- Two of these hang a lifting boom on its main pivot, one on each side of the mast.
- Datum: pivot axis; u along the boom to the front, v square to it and up.
- The boom's flat side, to which it joins, lies above v = 90. The boom's centre line is at v = 170.
- The part's inner face lies flush on that side, 70 mm from the middle plane.
- Pivot: 40 mm pin, fixed in this part, turning in the mast.
- The pin's keeper needs two M8 threads, 42 mm apart on a line 25 mm from the axis, on the side 60° below the boom's forward line.
- A 25 mm cylinder pin passes through at (100, 170).
- Load: 40 kN on each, pulling the pin away from the boom. Rain and grit.
- 300 a year.

Each plate takes 40 kN from the pin up into the boom's side. I cut it from 15 mm S355. Bearing pressure in the bore is then 40,000/(40 × 15) = 67 MPa.

The upper part runs from about u = -166 to 150 and up to v = 200. It overlaps the boom's side by 110 mm in height, which gives long weld runs round its edge. At the pivot the plate is still about 249 mm wide. Less the bore, that leaves 209 × 15 mm² and 13 MPa, so the width serves stiffness rather than strength. The outline goes on to v = -128 with rounded corners.

The 40 mm bore is finished after welding, in line with the opposite plate, and has a small lead-in. The keeper's holes are tapped straight into the plate. A 25 mm hole lets the cylinder pin through.

The model, in CadQuery:

```python
"""Heel plate."""

import cadquery as cq

LEAD_IN = 0.5
BOOM_V = 170
HEEL_T = 15
REACH_US = (100, 1380)  # the telescope cylinder's pins
KEEPER, KEEPER_SCREWS, KEEPER_DEPTH = (64, 22, 6), (-21, 21), 6


def outline(corners, thickness):
    """A plate with (x, y, r) corners, each rounded to its r."""
    plate = cq.Workplane("XY").polyline([(x, y) for x, y, r in corners]).close().extrude(thickness)
    for x, y, r in corners:
        plate = plate.edges("|Z").edges(cq.selectors.NearestToPointSelector((x, y, thickness / 2))).fillet(r)
    return plate


def keeper_screws(d):
    """Where a pin's keeper is screwed on, on the +x side of the pin."""
    return [(d / 2 - KEEPER_DEPTH + KEEPER[1] / 2, s) for s in KEEPER_SCREWS]


KEEPER_ANGLES = {"Boom pin": -60}

p = outline([(-166, 200, 20), (-128, -66, 25), (-42, -132, 25), (105, -62, 40), (120, 80, 30), (150, 130, 20), (150, 200, 20)], HEEL_T)
p = p.faces(">Z").workplane(origin=(0, 0, HEEL_T)).pushPoints([(REACH_US[0], BOOM_V)]).hole(25)
p = (
    p.faces(">Z")
    .workplane(origin=(0, 0, HEEL_T))
    .transformed(rotate=(0, 0, KEEPER_ANGLES["Boom pin"]))
    .pushPoints(keeper_screws(40))
    .hole(8)
)
# Fitted hole, with a lead-in at the top face.
p = p.faces(">Z").workplane(origin=(0, 0, HEEL_T)).pushPoints([(0, 0)]).cskHole(40, 40 + 2 * LEAD_IN, 90)

result = p
```
